Light tube frames reach out over both ends of a factory vehicle. Each leg of a frame needs a foot that bolts to the deck.

Datum: the middle of the foot's screw pattern, X pointing outwards along the vehicle.

- Deck: flat 6.35 mm steel plate, M6 threads at X ±25, Y ±30. Screws go in from above.
- Leg: upright steel tube, 38.1 mm square, wall 3 mm, centred at X +13, Y 0. It is welded to the foot, and its top is closed by another tube.
- Load: someone leaning on the frame presses down with 200 N per leg, 234 mm outwards from the leg's centre.
- The frame must come off as a unit.
- Dry indoor use, painted.
- 480 a year, four to a vehicle.

Leaning on the frame tries to tip the foot over its outer edge, so the inner screws do the work. The foot is 76 × 78 mm, which puts that edge 63 mm from them. The load acts 209 mm beyond the edge: 200 × 209/63 = 660 N, or 330 N per screw, little for an M6.

The plate is S235, 9.53 mm thick. At the leg's inner face it bends under 660 N at 19 mm, about 11 MPa, so it is amply stiff and needs no gussets. Laser cutting gives the outline with R6 corners, and the four 6.6 mm holes are drilled.

The screw holes lie 11 mm from the leg's side faces, leaving room for the weld and a cap screw's head. Outside the leg, 6 mm of plate remains for the weld. A 10 mm hole under the leg's centre vents the tube, which is closed at the top, while it is welded.

The model, in OpenSCAD:

```openscad
// Frame foot.

$fn = 96;

PLATE_10 = 9.53;
TUBE = 38.1;
CLEAR_6 = 6.6;  // clearance hole
REACH_START = 337;
UPRIGHT_X = REACH_START + TUBE / 2;
FRAME_FOOT_AT = 343;
FRAME_FOOT = [76, 78];
FRAME_FOOT_HOLES = four(25, 30);

function four(x, y) = [[x, y], [-x, y], [-x, -y], [x, -y]];

module holes(d, spots, start = -1, end = 30) {
    for (p = spots)
        translate([p[0], p[1], start])
            cylinder(d = d, h = end - start);
}

// Rectangle with round corners, extruded between two heights.
module slab(size, radius, start, end) {
    translate([0, 0, start])
        linear_extrude(height = end - start)
            offset(r = radius)
                square([size[0] - 2 * radius, size[1] - 2 * radius], center = true);
}

difference() {
    slab(FRAME_FOOT, 6, 0, PLATE_10);
    holes(CLEAR_6, FRAME_FOOT_HOLES);
    holes(10, [[UPRIGHT_X - FRAME_FOOT_AT, 0]]);  // vent
}
```
